- Turns a servo's angle sensor with its output gear. Any play here is an error in angle.
- Datum: the mouth of a round socket in the steel gear, 4.5 mm across and 3.1 mm deep. Over its last millimetre it has a flat, 1.7 mm from the axis.
- Sensor shaft: brass, 2.5 mm, with one flat 0.75 mm from the axis. It reaches 2.5 mm past the mouth, and its end is chamfered 0.3 mm.
- A fixed journal ends 0.4 mm outside the mouth.
- The shaft may sit slightly off the gear's axis, and the gear hides it while it is pushed in.
- Only the sensor's own friction loads it.
- 30,000 a year.

The part must grip two metal neighbours without play, yet give a little where their axes differ. Acetal does both, and is moulded.

Outside it is 4.6 mm, 0.1 mm tight in the gear. A flat over the last 1.05 mm matches the socket's and fixes the angle.

A plain D-hole tight enough to have no play would be hard to push on. So the hole is moulded 0.2 mm wider than the shaft, and three fine ribs do the gripping. The press into the gear closes the hole by about 0.1 mm, which leaves about 0.1 mm of clearance. Two bear on the shaft's flat, 0.65 mm either side of the middle, and one bears opposite. Each is moulded to stand 0.05 mm into the shaft, which the press makes about 0.1 mm, and so little material yields easily.

A 45 degree funnel, 3.5 mm wide at the mouth, catches the 2.5 mm shaft. One core pin can form funnel, hole and ribs together. At 3.2 mm long, the coupler stands 0.1 mm out of the socket and clears the journal by 0.3 mm.

The part in FreeCAD (millimetres):

```python
"""Sensor coupler. Its funnel lies at z = 0, and its flat faces +x."""

import FreeCAD as App
import Part
from FreeCAD import Vector

LEAD = 0.3                          # lead-in chamfers
END_PLAY = 0.05
COUPLER_D = 4.5
COUPLER_L = 3.2
COUPLER_PRESS = 0.1
KEY_X, KEY_L = 1.7, 1               # a flat at its far end clocks it to the output gear
COUPLER_PLAY, COUPLER_LEAD, GRIP_R, GRIP_Y, GRIP_PRESS = 0.2, 0.4, 0.25, 0.65, 0.05
POT_SHAFT_D = 2.5
POT_FLAT = 0.75


def half_section(points):
    """A turned shape's section from (diameter, z) points, to be revolved about z."""
    corners = [Vector(d / 2, 0, z) for d, z in points]
    return Part.Face(Part.makePolygon(corners + corners[:1]))


def d_shape(length, play=0):
    """The end of the potentiometer's shaft; its flat faces +x."""
    r = (POT_SHAFT_D + play) / 2
    beyond_flat = Part.makeBox(2 * r, 4 * r, length, Vector(POT_FLAT + play / 2, -2 * r, 0))
    return Part.makeCylinder(r, length).cut(beyond_flat)


def coupler_key():
    """What the coupler's flat takes off, and the output gear's socket keeps."""
    r = COUPLER_D / 2 + LEAD
    return Part.makeBox(r - KEY_X, 2 * r, COUPLER_L, Vector(KEY_X, -r, 0))


d, hole, stand = COUPLER_D + COUPLER_PRESS, POT_SHAFT_D + COUPLER_PLAY, GRIP_R - GRIP_PRESS
section = half_section([(0, 0), (d, 0), (d, COUPLER_L - LEAD), (d - LEAD, COUPLER_L), (0, COUPLER_L)])
coupler = section.revolve(Vector(0, 0, 0), Vector(0, 0, 1), 360)

bore = d_shape(COUPLER_L, COUPLER_PLAY)
for x, y in [(POT_FLAT + stand, GRIP_Y), (POT_FLAT + stand, -GRIP_Y), (-POT_SHAFT_D / 2 - stand, 0)]:
    bore = bore.cut(Part.makeCylinder(GRIP_R, COUPLER_L, Vector(x, y, 0)))
coupler = coupler.cut(bore)

coupler = coupler.cut(coupler_key().translated(Vector(0, 0, COUPLER_L - KEY_L - END_PLAY)))
coupler = coupler.cut(Part.makeCone(hole / 2 + COUPLER_LEAD, 0, hole / 2 + COUPLER_LEAD))

result = coupler.removeSplitter()
Part.show(result)
```
